The battery of a wheeled robot slides out through its rear end. A removable cover closes that end and carries the main controls.

Measure from the middle of four M5 posts, which stand 40 mm off the end frame at x ±98, z ±90 mm.

- The frame is 250 mm wide and runs from 103 below to 97 above. Its opening is ±86 wide and ends 85 above.
- The battery fills the opening up to 37.5 above. Its handle stands 37 mm off the frame.
- Controls to carry: a stop button (22 mm thread, 47 mm deep, 40 mm head), a battery isolator (22 mm, 40 mm deep), a charging socket (16 mm, 16 mm deep) and a reset button (16 mm, 24 mm deep).
- The cover must come off with its leads attached.
- Two a year.

Depth and control positions are the two questions. The posts put the inner face 40 mm off the frame, which clears the battery's handle by 3 mm.

The stop button is deeper than that and runs 5.5 mm into the frame's opening. All controls therefore sit in one row 63 mm above the middle, where the 22 mm bodies pass 14 mm above the battery. The stop button is central with the isolator 55 mm to one side. The charging socket and reset button are at 55 and 81 mm on the other. The reset button lies partly over the frame's edge, but is short enough to stay in front of it.

The cover is a tray of 1.5 mm steel, 254 × 204 mm, laser-cut with all its holes and folded on four sides to 41.5 mm. Its corners stay open, so nothing is welded. Powder coat protects it. Four M5 screws release it.

The part in FreeCAD (millimetres):

```python
"""Rear cover, drawn lying on its outer face at z = 0 with its flanges up toward the frame.

x = y = 0 is the middle of the posts, and y is the brief's z. COVER_Z and PANEL_Z are heights above the ground: of that middle, and of the row of controls.
"""

import math
import FreeCAD as App
import Part
from FreeCAD import Vector

CLEAR = {2: 2.4, 2.5: 2.9, 3: 3.4, 4: 4.5, 5: 5.5, 6: 6.6, 8: 9, 10: 11}  # clearance holes
COVER_W = 254
COVER_H = 204
COVER_DEPTH = 41.5
COVER_T = 1.5
COVER_Z = 233
COVER_SCREW_X = 98
COVER_SCREW_Z = 90
PANEL_Z, STOP_X, SWITCH_X, CHARGE_X, RESET_X = 296, 0, -55, 55, 81  # controls on the rear cover
SOCKET_HOLE = 16.2


def grid(xs, ys):
    return [(x, y) for x in xs for y in ys]


def both(v):
    return (-v, v)


def bores(places, d, depth):
    """Cutters for through holes in a sheet on z = 0, at each (x, y)."""
    return [Part.makeCylinder(d / 2, depth + 2, Vector(x, y, -1)) for x, y in places]


def bent_line(x, z, top, r):
    """The edges of a U in the XZ plane, from -x to x and from z to top, with the corner radius r."""
    k = r * (1 - math.sqrt(0.5))
    p = [
        Vector(-x, 0, top),
        Vector(-x, 0, z + r),
        Vector(-x + k, 0, z + k),
        Vector(-x + r, 0, z),
        Vector(x - r, 0, z),
        Vector(x - k, 0, z + k),
        Vector(x, 0, z + r),
        Vector(x, 0, top),
    ]
    return [
        Part.LineSegment(p[0], p[1]).toShape(),
        Part.Arc(p[1], p[2], p[3]).toShape(),
        Part.LineSegment(p[3], p[4]).toShape(),
        Part.Arc(p[4], p[5], p[6]).toShape(),
        Part.LineSegment(p[6], p[7]).toShape(),
    ]


def folded(across, depth, t, r):
    """The section of bent sheet, t thick, with two flanges up and the inside radius r."""
    x = across / 2
    edges = bent_line(x, 0, depth, r + t) + bent_line(x - t, t, depth, r)
    for side in (-1, 1):
        edges.append(Part.LineSegment(Vector(side * x, 0, depth), Vector(side * (x - t), 0, depth)).toShape())
    return Part.Face(Part.Wire(Part.sortEdges(edges)[0]))


def tray(w, h, depth, t):
    """A bent tray on z = 0 with four flanges up; its corners are left open."""
    channels = []
    for across, along, angle in ((w, h, 0), (h, w, 90)):
        length = along - 5 * t
        section = folded(across, depth, t, t).translated(Vector(0, -length / 2, 0))
        channel = section.extrude(Vector(0, length, 0))
        channels.append(channel.rotated(Vector(0, 0, 0), Vector(0, 0, 1), angle))
    return channels[0].fuse(channels[1]).removeSplitter()


COVER_SCREW_GRID = grid(both(COVER_SCREW_X), both(COVER_SCREW_Z))


def end_cover():
    cover = tray(COVER_W, COVER_H, COVER_DEPTH, COVER_T)
    return cover.cut(bores(COVER_SCREW_GRID, CLEAR[5], COVER_T))


PANEL_HOLES = {"Stop button": (STOP_X, 22.3), "Main switch": (SWITCH_X, 22.3), "Charge socket": (CHARGE_X, SOCKET_HOLE), "Reset button": (RESET_X, SOCKET_HOLE)}

cover = end_cover()
for x, d in PANEL_HOLES.values():
    cover = cover.cut(bores([(x, PANEL_Z - COVER_Z)], d, COVER_T))

result = cover
Part.show(result)
```
